- Turns a sensor magnet with a gripper link that swings 53° under a fixed cover.
- Datum: the link's pivot axis, at the cover's top face. Millimetres.
- Pivot screw: fixed head, 9.5 across, from height 0 to 4 on the axis.
- Link: a pocket 6.5 square, 13.7 from the axis, floor at height −5.3, with a pilot hole for a 2.2 x 9.5 tapping screw (head 4.2).
- Cover: a curved opening between radii 9 and 17.7 gives the way down to the link.
- Magnet: 5 across, 2 thick, on the axis. The sensor's face is at height 9.1 and wants a gap of about 1.5.
- Load: only the drag of turning.
- Dry, indoors.
- Quantity: 50 a year.

The magnet must turn on the pivot axis, yet the link can only be reached 13.7 mm away from it. The fixed screw head is the best centre available. A cap 15 mm across runs on it with a bore of 9.7 mm, which keeps the cap within 0.1 mm of the axis. The magnet is glued into a 5.1 mm pocket above a roof of 0.8 mm. Its top comes to height 7.6, which leaves the 1.5 mm gap.

A leg 6.2 mm square goes down through the curved opening into the link's pocket, so the carrier cannot turn on the link. The tapping screw sits deep in the leg, 4 mm above its foot, and bites 5.5 mm into the link.

The loads are tiny and the centring is what counts, so it is PLA, printed solid in 0.1 mm layers with cap and magnet pocket on one upright axis. The bore for the tapping screw's head is drilled to size.

CAD program (CadQuery, mm):

```python
"""Magnet carrier; z from the underside of its leg, which is height -5.3 in the brief."""

import cadquery as cq

PLAY = 0.3  # between printed faces that pass each other
LEAD_IN = 0.4
EDGE = 0.6
LINK_H = 24.4
KEY_AT, KEY_W, KEY_DEPTH = 13.7, 6.2, 1.8  # the magnet carrier's leg in the right inner link
BIG_HEAD = (9.5, 4)
TAP_HOLE = 2.4
ROOM = LINK_H + 2 * PLAY  # between plate and cover
COVER_T = 3.2
MAGNET, CAP_D, CAP_ROOF, ARM_DROP = (5, 2), 15, 0.8, 0.6
CAP_BORE, MAGNET_BORE = BIG_HEAD[0] + 0.2, MAGNET[0] + 0.1  # the pivot screw's head centres the cap, and the cap the magnet
CARRIER_Z = PLAY + LINK_H - KEY_DEPTH
CAP_LOW = ROOM + COVER_T + 1.2 - CARRIER_Z
CAP_CEILING = ROOM + COVER_T + BIG_HEAD[1] + 0.8 - CARRIER_Z
CAP_TOP = CAP_CEILING + CAP_ROOF + MAGNET[1]
CARRIER_SEAT = 4
CARRIER_BORE = 4.4


def bore(d, mouth, end):
    """A bore on the cap's axis, with the chamfer on its mouth."""
    inward = LEAD_IN if end > mouth else -LEAD_IN
    return (
        cq.Workplane("XZ")
        .polyline([
            (0, mouth),
            (d / 2 + LEAD_IN, mouth),
            (d / 2, mouth + inward),
            (d / 2, end),
            (0, end),
        ])
        .close()
        .revolve(360, (0, 0, 0), (0, 1, 0))
    )


arm_top = CAP_TOP - ARM_DROP

leg = (
    cq.Workplane("XY", origin=(KEY_AT, 0, 0))
    .rect(KEY_W, KEY_W)
    .extrude(CAP_TOP)
    .edges("|Z")
    .fillet(EDGE)
    .faces("<Z")
    .edges()
    .chamfer(LEAD_IN)
)
cap = cq.Workplane("XY", origin=(0, 0, CAP_LOW)).circle(CAP_D / 2).extrude(CAP_TOP - CAP_LOW)
arm = (
    cq.Workplane("XY", origin=(KEY_AT / 2, 0, CAP_LOW))
    .rect(KEY_AT, KEY_W - EDGE)
    .extrude(arm_top - CAP_LOW)
)

part = (
    leg.union(cap)
    .union(arm)
    .cut(bore(CAP_BORE, CAP_LOW, CAP_CEILING))  # runs on the screw's head
    .cut(bore(MAGNET_BORE, CAP_TOP, CAP_TOP - MAGNET[1]))
)

result = (
    part.copyWorkplane(cq.Workplane("XY", origin=(KEY_AT, 0, CAP_TOP)))
    .pushPoints([(0, 0)])
    .cboreHole(TAP_HOLE, CARRIER_BORE, CAP_TOP - CARRIER_SEAT)
)
```
